Job: join an IEC 63 B14 motor to a gearbox case and seal the input shaft. All depths run from the motor's face towards the gearbox.

Motor side: face 90 mm; spigot 60 mm, 2.5 mm high; four M5 threads on a 75 mm circle at 45°. The motor's screws go in from the gearbox side.

Gearbox side: case face at 17.5 mm, with a 0.5 mm gasket on it, 41 mm square. The case has a 32 mm bore and four M5 threads on a 31 mm square, parallel to the gasket's sides. A bearing's outer ring begins at 22.5 mm in that bore and must stay free to float. Two lugs of the case stand straight behind two neighbouring motor holes, from 24 mm on.

Shaft: 20 mm, ground for a seal from 5 to 21.5 mm, at 1,400 rpm, with oil behind it.

The flange carries the overhanging motor and up to 0.82 Nm. Yearly need: 30,000.

Two centrings have to agree: the motor's 60 mm spigot and the case's 32 mm bore. I die-cast the flange in A380 aluminium and turn a 60.03 mm recess, 3.5 deep, and a 31.97 mm spigot, 5 long. The spigot ends at 22 mm, 0.5 mm short of the floating bearing.

A 20 x 30 x 7 lip seal fits a bore that ends at 12 mm, on the ground part of the shaft.

The case screws sit in counterbores 9.5 mm deep, so their heads lie below the motor's spigot. The motor's screws go in from behind, in seats sunk until 5 mm of metal is left; an M5 x 12 then has 7 mm for the motor. Two of these screws go in ahead of the case's lugs: they are 17 mm long with their heads, and have 19 mm between seat and lug. A ball-ended key, held aslant past the lug, turns them.

Four curved pockets, 5 mm deep, keep the 8.5 mm plate from being a thick ring. Spokes 14 mm wide stay solid round the motor holes.

The part in FreeCAD (millimetres):

```python
"""Motor flange."""

import FreeCAD as App
import Part
from FreeCAD import Vector
from math import cos, radians, sin, sqrt, tan

DEEP_DRAFT = 1.5
CORE_DRAFT = 2
STOCK = 0.5
BLEND = 1
SMALL_BLEND = 0.8
FRONT_BEARING = (20, 32, 7)
INPUT_SEAL = (20, 30, 7)
FRONT_SEAT_R = FRONT_BEARING[1] / 2
INPUT_SEAL_R = INPUT_SEAL[1] / 2
PLAY = 0.015
EDGE = 0.5
FRONT_HALF = 20.5
FRONT_CORNER = 3
FRONT_FACE = -45
MOTOR_FACE = -62.5
FLANGE_R, FLANGE_T, FLANGE_EDGE, MOTOR_CIRCLE, MOTOR_HOLE = 45, 8.5, 1, 75, 6
MOTOR_SEAT_D, MOTOR_SEAT = 10, 5  # sunk seats, so that the motor's ISO 4762 M5x12 go in ahead of the lugs
RECESS_R, RECESS_DEPTH, WELL_R, WELL_DEPTH = 30, 3.5, 28.5, 4.5
POCKET_IN, POCKET_OUT, POCKET_DEPTH, SPOKE_W = 33.3, 41.5, 5, 14
SCREW_SQUARE, SCREW_HOLE, COUNTERBORE, SCREW_SEAT = 31, 5.5, 9.5, 9.5
EJECTOR_CIRCLE, EJECTOR_D, EJECTOR_DEPTH, EJECTOR_ANGLE = 37, 4, 0.15, 22
GASKET_T = 0.5
FLANGE_SPIGOT, THROAT_R, SEAL_FLOOR, PAD_BLEND = 5, 13.5, 12, 6
PAD_DEPTH = FRONT_FACE - GASKET_T - MOTOR_FACE
FLANGE_END = PAD_DEPTH + FLANGE_SPIGOT


def polar(r, angle):
    return r * cos(radians(angle)), r * sin(radians(angle))


def lean(length, angle=CORE_DRAFT):
    return length * tan(radians(angle))


CORNERS = (1, -1), (1, 1), (-1, 1), (-1, -1)
MOTOR_HOLES = [polar(MOTOR_CIRCLE / 2, a) for a in range(45, 360, 90)]
FLANGE_SCREWS = [(u * SCREW_SQUARE / 2, v * SCREW_SQUARE / 2) for u, v in CORNERS]


def line(a, b):
    return Part.LineSegment(a, b).toShape()


def arc(a, b, c):
    return Part.Arc(a, b, c).toShape()


def turned(profile):
    """A profile of (radius, height) revolved about the z axis; a third number rounds that corner."""
    points = [Vector(point[0], 0, point[1]) for point in profile]
    edges, last = [], points[0]
    for i in range(1, len(points)):
        p, corner = points[i], profile[i][2:]
        if corner:
            r = corner[0]
            back = (points[i - 1] - p).normalize()
            ahead = (points[(i + 1) % len(points)] - p).normalize()
            half = back.getAngle(ahead) / 2
            start, end = p + back * (r / tan(half)), p + ahead * (r / tan(half))
            middle = p + (back + ahead).normalize() * (r / sin(half) - r)
            edges += [line(last, start), arc(start, middle, end)]
            last = end
        else:
            edges.append(line(last, p))
            last = p
    edges.append(line(last, points[0]))
    return Part.Face(Part.Wire(edges)).revolve(Vector(0, 0, 0), Vector(0, 0, 1), 360)


def drafted(outline, z, height, angle):
    """An outline drawn up from z, its walls leaning inwards."""
    bottom = outline(0).translated(Vector(0, 0, z))
    top = outline(lean(height, angle)).translated(Vector(0, 0, z + height))
    return Part.makeLoft([bottom, top], True, True)


def pad_outline(inset):
    """The pad's rounded square, drawn in by the inset."""
    half, r, c = FRONT_HALF - inset, FRONT_CORNER - inset, FRONT_HALF - FRONT_CORNER
    d = c + r * sqrt(0.5)
    edges = []
    for angle in range(0, 360, 90):
        x, y = Vector(*polar(1, angle)), Vector(*polar(1, angle + 90))
        edges += [line(x * half - y * c, x * half + y * c), arc(x * half + y * c, (x + y) * d, x * c + y * half)]
    return Part.Wire(edges)


def pocket_outline(inset):
    """The pocket on +x between two spokes, drawn in by the inset."""
    r, half = 1.6 - inset, SPOKE_W / 2 + inset
    inner, outer = POCKET_IN + inset, POCKET_OUT - inset
    along, off = Vector(*polar(1, 45)), Vector(*polar(1, -45))

    def corner(reach, side):
        """Start on the rim, middle and end on the spoke of a rounded corner."""
        centre = along * sqrt(reach ** 2 - (half + r) ** 2) + off * (half + r)
        rim = centre * (side / reach)
        return centre + rim * r, centre + (rim - off).normalize() * r, centre - off * r

    a, b, c = corner(outer - r, 1)
    d, e, f = corner(inner + r, -1)
    a2, b2, c2, d2, e2, f2 = [Vector(p.x, -p.y, 0) for p in (a, b, c, d, e, f)]
    return Part.Wire([arc(a2, Vector(outer, 0, 0), a), arc(a, b, c), line(c, f), arc(f, e, d),
                      arc(d, Vector(inner, 0, 0), d2), arc(d2, e2, f2), line(f2, c2), arc(c2, b2, a2)])


def core_pins(plane, places, d, depth):
    """Tapered pins that reach from the plane into the casting, against its normal."""
    pin = turned([(0, 1), (d / 2 + lean(1), 1), (d / 2 - lean(depth), -depth, SMALL_BLEND), (0, -depth)])
    return [pin.transformed((plane * App.Placement(Vector(u, v, 0), App.Rotation())).toMatrix()) for u, v in places]


def flange_core():
    """All that is cored from the motor side: recess, bore, four pockets, four counterbores and the ejectors' marks."""
    seal, end = INPUT_SEAL_R - 0.4, FLANGE_END + STOCK
    pocket = drafted(pocket_outline, -STOCK, POCKET_DEPTH + STOCK, 2 * CORE_DRAFT)
    pocket = pocket.makeFillet(BLEND, [e for e in pocket.Edges if e.CenterOfMass.z > POCKET_DEPTH - 0.01])
    pockets = [pocket.rotated(Vector(0, 0, 0), Vector(0, 0, 1), angle) for angle in range(0, 360, 90)]
    core = turned([(0, -STOCK), (RECESS_R - 0.4, -STOCK), (RECESS_R - 0.7, RECESS_DEPTH - STOCK, 0.6), (WELL_R, RECESS_DEPTH - STOCK),
                   (WELL_R - EDGE, WELL_DEPTH, SMALL_BLEND), (seal, WELL_DEPTH), (seal - 0.4, SEAL_FLOOR - STOCK, SMALL_BLEND),
                   (THROAT_R - 0.4, SEAL_FLOOR - STOCK), (THROAT_R - 0.8, end), (0, end)])
    motor_side = App.Placement(Vector(0, 0, WELL_DEPTH), App.Rotation(Vector(1, 0, 0), 180))
    pins = core_pins(motor_side, FLANGE_SCREWS, COUNTERBORE - 0.8, SCREW_SEAT - STOCK - WELL_DEPTH)
    ejectors = [Part.makeCylinder(EJECTOR_D / 2, EJECTOR_DEPTH, Vector(*polar(EJECTOR_CIRCLE / 2, EJECTOR_ANGLE + a), WELL_DEPTH))
                for a in range(0, 360, 90)]
    return core.multiFuse(pockets + pins + ejectors).removeSplitter()


def flange_casting():
    spigot, pad, end = FRONT_SEAT_R + STOCK, PAD_DEPTH + STOCK, FLANGE_END + STOCK
    casting = turned([(0, -STOCK), (FLANGE_R, -STOCK), (FLANGE_R - lean(FLANGE_T + STOCK, DEEP_DRAFT), FLANGE_T, BLEND), (0, FLANGE_T)])
    # pad and spigot
    casting = casting.fuse(drafted(pad_outline, FLANGE_T, pad - FLANGE_T, CORE_DRAFT)).removeSplitter()
    foot = [e for e in casting.Edges if abs(e.CenterOfMass.z - FLANGE_T) < 0.001 and e.Length < FLANGE_R]
    casting = casting.makeFillet(PAD_BLEND, foot)
    casting = casting.fuse(turned([(0, PAD_DEPTH), (spigot + 2, PAD_DEPTH), (spigot + 2, pad),
                                   (spigot + lean(FLANGE_SPIGOT), pad, SMALL_BLEND), (spigot, end), (0, end)])).removeSplitter()
    casting = casting.cut(flange_core())
    seats = core_pins(App.Placement(Vector(0, 0, FLANGE_T), App.Rotation()), MOTOR_HOLES, MOTOR_SEAT_D, FLANGE_T - MOTOR_SEAT)
    return casting.cut(seats).removeSplitter()


spigot, recess, out = FRONT_SEAT_R - PLAY, RECESS_R + PLAY, FLANGE_R + 1
flange = flange_casting()
# motor face, centring recess and seal seat
flange = flange.cut(turned([(0, -1), (out, -1), (out, FLANGE_EDGE + 1), (FLANGE_R - FLANGE_EDGE, 0), (recess + EDGE, 0), (recess, EDGE),
                            (recess, RECESS_DEPTH), (INPUT_SEAL_R + EDGE, RECESS_DEPTH), (INPUT_SEAL_R + EDGE, WELL_DEPTH),
                            (INPUT_SEAL_R, WELL_DEPTH + EDGE), (INPUT_SEAL_R, SEAL_FLOOR), (THROAT_R, SEAL_FLOOR),
                            (THROAT_R, FLANGE_END), (0, FLANGE_END)]))
# gasket face and spigot
flange = flange.cut(turned([(0, FLANGE_END), (spigot - EDGE, FLANGE_END), (spigot, FLANGE_END - EDGE), (spigot, PAD_DEPTH),
                            (out, PAD_DEPTH), (out, FLANGE_END + 1), (0, FLANGE_END + 1)]))
holes = [Part.makeCylinder(MOTOR_HOLE / 2, FLANGE_END + 2, Vector(u, v, -1)) for u, v in MOTOR_HOLES]
for u, v in FLANGE_SCREWS:
    holes.append(Part.makeCylinder(SCREW_HOLE / 2, FLANGE_END + 2, Vector(u, v, -1)))
    holes.append(Part.makeCylinder(COUNTERBORE / 2, SCREW_SEAT + 1, Vector(u, v, -1)))

result = flange.cut(holes).removeSplitter()
Part.show(result)
```
